Seal a bushing's flange to the flat cover of an oil-filled transformer, against mineral oil at about 95 °C and weather outside.

The flange's face is flat and 111 mm in diameter. A spigot projects from it: 73.5 mm in diameter at the face, 72.5 mm at its end, 7.5 mm long. It goes into a 74 mm hole in the cover and should be at least 1 mm inside once the joint is tight. Four nuts draw the flange down until it stands 6 mm off the cover all round; no metal stop limits them. The seal must stay on the bushing during transport without glue, and must not bulge past the flange when squeezed. We need 20,000 a year, plus spares.

Hot mineral oil points to NBR, and a plain ring, compression moulded, suits two flat faces. Ordinary NBR cracks in the ozone of outside air where it is stretched, and squeezing stretches the ring's open rim by about 9%, so the compound must be one protected against ozone.

The 6 mm gap sets the thickness. At 8.5 mm the rubber is squeezed by 2.5/8.5 = 29%, enough to follow an uneven cover and keep pressing as it ages. The spigot then ends 1.5 mm inside the hole.

The bore is 72 mm, so the ring is stretched by 2% over the spigot and holds itself there. Outside it is 92 mm, which puts 9 mm of rubber on the cover round the hole. Rubber keeps its volume: squeezed to 6 mm, the ring grows to about 100 mm and stays under the flange. The edges are rounded to 0.5 mm, and the mould parts where that radius ends, clear of the sealing faces. Its life in hot oil is to be tested.

The model, in CadQuery:

```python
"""Gasket."""

import cadquery as cq

EDGE_R = 0.5
GASKET_D, GASKET_T = 92, 8.5  # unclamped; the tank's clamp is drawn down until the flange stands 6 off the cover
GASKET_BORE = 72  # free size, stretched over the spigot

result = (
    cq.Workplane("XY")
    .circle(GASKET_D / 2)
    .circle(GASKET_BORE / 2)
    .extrude(GASKET_T)
    .edges("%CIRCLE")
    .fillet(EDGE_R)
)
```
